Close a pool cleaner's hollow guard ring from above, and stop its hose nut from working loose. Origin: where the hose axis crosses the joint plane; x to the back in that plane, in mm.

The lower half is a teardrop: nose radius 58 about x −76, 130 at its widest, 79 wide at x 58. Its opening leaves a 14.5 band, a Ø68 deck and a 24 wide spine. A step 1.2 high and 0.9 thick runs 1.1 inside its edge; you are cemented on there. At x 60 you meet the handle's top, whose edge runs 2.5° forward to either side.

The nut stands in the middle, tipped 7° toward the back: Ø53.2, with 18 round ribs, 3 wide, out to Ø55.8. It must tighten freely but come undone only when the owner wants. An 8 wide arm hangs on a Ø4 × 18 pin at x −84.6, in the joint plane; its eye is Ø9.2, and its stem is 15 wide at 11 below the pin. Stop it 15° ahead of plumb, with the hose axis 45° forward.

The dry cleaner may lie on the ring: 18 N. Sun and chlorine. 20,000 pieces yearly.

The outline is given, so the work is in the nut's lock. ASA suits the sun, cements to its own kind, and is springy enough to mould the lock into the piece.

The shell is 2 mm thick and 7 mm high with rounded edges. A recess 1.3 mm deep takes the lower half's step, and two saddles close over the arm's pin. The top of the arm's slot stops it at 15°.

The nut's hole is 58.8 mm across and sits 0.7 mm to the back, because the tipped nut has moved that far at the top plate. Two slots beside it free a straight pawl, 18 mm long and 1.6 mm thick, which runs from the nut toward the back. Its tip stands 0.9 mm in the ribs' way and so springs 0.9 / cos 40° = 1.2 mm aside: 1.5 × 1.6 × 1.2 / 18² = 0.9 % strain at each click. Its side slopes, so tightening clicks past. Its end bars undoing until a fingernail lifts the pawl.

It holds by its lean. The pawl's corner meets a round rib 0.6 mm outside the rib's centre, where its 1.5 mm radius faces asin(0.6 / 1.5) = 24° outward. On a pawl curved along the hole's edge, only friction above tan 24° = 0.44 would hold there, and ASA on the nut's acetal gives 0.2 to 0.3. The nut would push such a pawl aside, against a spring of only 3 × 2200 × 0.68 × 0.9 / 18³ = 0.7 N. So the pawl stands like a strut, 40° to the nut's edge. The rib's push then points 40 − 24 = 16° to the pawl's inner side, and presses the tip onto the nut even without friction.

CAD program (CadQuery, mm):

```python
"""Deflector ring upper. Drawn in the cleaner's frame, with z up the hose axis and x to the back: the brief's origin lies at z 521,
and the joint plane rises 7° toward the back."""

import math
import cadquery as cq

NUT_R = 26.6
RING_S, RING_TILT, RING_HALF, RING_W, RING_T, RING_EDGE = 521, 7, 7, 14.5, 2, 6.2
RING_PLANE = cq.Plane(origin=(0, 0, RING_S), xDir=(math.cos(math.radians(RING_TILT)), 0, math.sin(math.radians(RING_TILT))),
                      normal=(-math.sin(math.radians(RING_TILT)), 0, math.cos(math.radians(RING_TILT))))
NOSE_X, NOSE_R, NOSE_ARC, RING_REAR = -76, 58, 70, (58, 39.5)
RING_CUT, HOOD_LEAN = 59.4, 2.5
DECK_R = 34
SPINE_HALF = 12
SPINE_END = -95
NUT_HOLE_X, NUT_HOLE_R = 0.7, NUT_R + 2.8
PAWL_AT, PAWL_L, PAWL_T, PAWL_SLOT, PAWL_TIP_R = -50, 18, 1.6, 2, NUT_R + 0.4  # degrees, then sizes
ARM_X = -84
ARM_W = 8
ARM_PIN_D = 4
ARM_STOP = 6.1
ARM_CEILING = 2.3


def slope(degrees):
    return math.tan(math.radians(degrees))


def polar(centre, radius, degrees):
    return centre[0] + radius * math.cos(math.radians(degrees)), centre[1] + radius * math.sin(math.radians(degrees))


def block(x0, x1, y0, y1, z0, z1):
    return cq.Workplane(origin=(x0, y0, z0)).box(x1 - x0, y1 - y0, z1 - z0, centered=False)


def in_ring(body):
    return cq.Workplane(obj=body.val().moved(cq.Location(RING_PLANE)))


def teardrop(inset):
    side = polar((NOSE_X, 0), NOSE_R, 180 - NOSE_ARC)
    outline = (
        cq.Workplane()
        .moveTo(*side)
        .threePointArc((NOSE_X - NOSE_R, 0), (side[0], -side[1]))
        .tangentArcPoint((RING_REAR[0], -RING_REAR[1]), relative=False)
        .tangentArcPoint(RING_REAR, relative=False)
        .tangentArcPoint(side, relative=False)
        .close()
    )
    return outline.offset2D(-inset) if inset else outline


def ring_step(inset, height):
    """The teardrop with its horseshoe opening, the deck round the hub and the spine that carries the arm."""
    deck_r = DECK_R - inset
    opening = (
        teardrop(RING_W - inset).extrude(height)
        .cut(block(inset, 200, -100, 100, -1, height + 1))
        .cut(cq.Workplane().circle(deck_r).extrude(height))
        .cut(cq.Workplane().slot2D(-2 * (SPINE_END + inset), 2 * (SPINE_HALF - inset)).extrude(height))
    )
    opening = (
        opening.edges("|Z")
        .filter(lambda e: abs(math.hypot(e.Center().x, e.Center().y) - deck_r) < 0.01 and e.Center().x < -1)
        .fillet(12 + inset)
    )
    opening = opening.edges("|Z").edges(">X").fillet(6 + inset)
    return teardrop(inset).extrude(height).cut(opening)


def ring_pillow(inset):
    """The rounded solid above the ring's seam."""
    return ring_step(inset, RING_HALF - inset).faces(">Z").edges().fillet(RING_EDGE - inset)


RING_CUT_S = RING_S + RING_CUT * slope(RING_TILT)
ARM_PIVOT = (ARM_X, RING_S + ARM_X * slope(RING_TILT))


def saddles():
    x, y = ARM_X / math.cos(math.radians(RING_TILT)), ARM_W / 2 + 0.4
    saddle = (
        cq.Workplane(origin=(x + 0.5, y + 1, 0))
        .rect(9, 2)
        .workplane(offset=RING_HALF - 1.5)
        .rect(9 + 2 * 0.9, 2 + 2 * 0.07)
        .loft(ruled=True)
    )
    return saddle.union(saddle.mirror("XZ"))


def behind_ring(side):
    """What the handle's hood takes the place of; the cut leans for draft."""
    place = (
        cq.Location((RING_CUT, 0, RING_CUT_S))
        * cq.Location((0, 0, 0), (0, 1, 0), -HOOD_LEAN)
        * cq.Location((0, 0, 0), (0, 0, 1), side * HOOD_LEAN)
    )
    return cq.Workplane(obj=block(0, 90, -90, 90, -25, 25).val().moved(place))


def arm_slot(top):
    """The arm's way out of the spine; the top of its mouth stops the arm 15° ahead of plumb."""
    x, s = ARM_PIVOT
    return block(SPINE_END - 3, x + ARM_STOP, -ARM_W / 2 - 0.3, ARM_W / 2 + 0.3, s - 12, s + top)


def nut_hole():
    z, depth = RING_HALF - RING_T, RING_HALF - 1
    tip = polar((NUT_HOLE_X, 0), PAWL_TIP_R, PAWL_AT)
    slot = (
        cq.Workplane(origin=(*tip, z))
        .polyline([(-PAWL_SLOT, -PAWL_T - PAWL_SLOT), (PAWL_L, -PAWL_T - PAWL_SLOT), (PAWL_L, PAWL_SLOT), (-PAWL_SLOT, PAWL_SLOT)])
        .close()
        .extrude(depth, both=True)
    )
    pawl = (
        cq.Workplane(origin=(*tip, z))
        .polyline([(0, 0), (-PAWL_T / slope(PAWL_AT), -PAWL_T), (PAWL_L + 1, -PAWL_T), (PAWL_L + 1, 0)])
        .close()
        .extrude(depth, both=True)
    )
    hole = cq.Workplane(origin=(NUT_HOLE_X, 0, z)).circle(NUT_HOLE_R).extrude(depth, both=True).union(slot).cut(pawl)
    return hole.edges("|Z").edges(">X").fillet(0.9)


arm_pin = (
    cq.Workplane("XZ", origin=(ARM_PIVOT[0], 0, ARM_PIVOT[1]))
    .circle((ARM_PIN_D + 0.1) / 2)
    .extrude(ARM_W, both=True)
)

ring = (
    in_ring(ring_pillow(0))
    .cut(in_ring(ring_pillow(RING_T)))
    .cut(in_ring(ring_step(RING_T / 2 - 0.1, 1.3)))
    .cut(behind_ring(-1))
    .cut(behind_ring(1))
    .cut(arm_slot(ARM_CEILING))
    .union(in_ring(saddles()))
    .cut(arm_pin)
)
# The hole for the nut, and a pawl that clicks over its ribs. It runs straight to the back, 40° to the nut's edge, so that undoing
# presses its tip onto the nut until a fingernail lifts it
ring = ring.cut(in_ring(nut_hole()))

result = ring
```
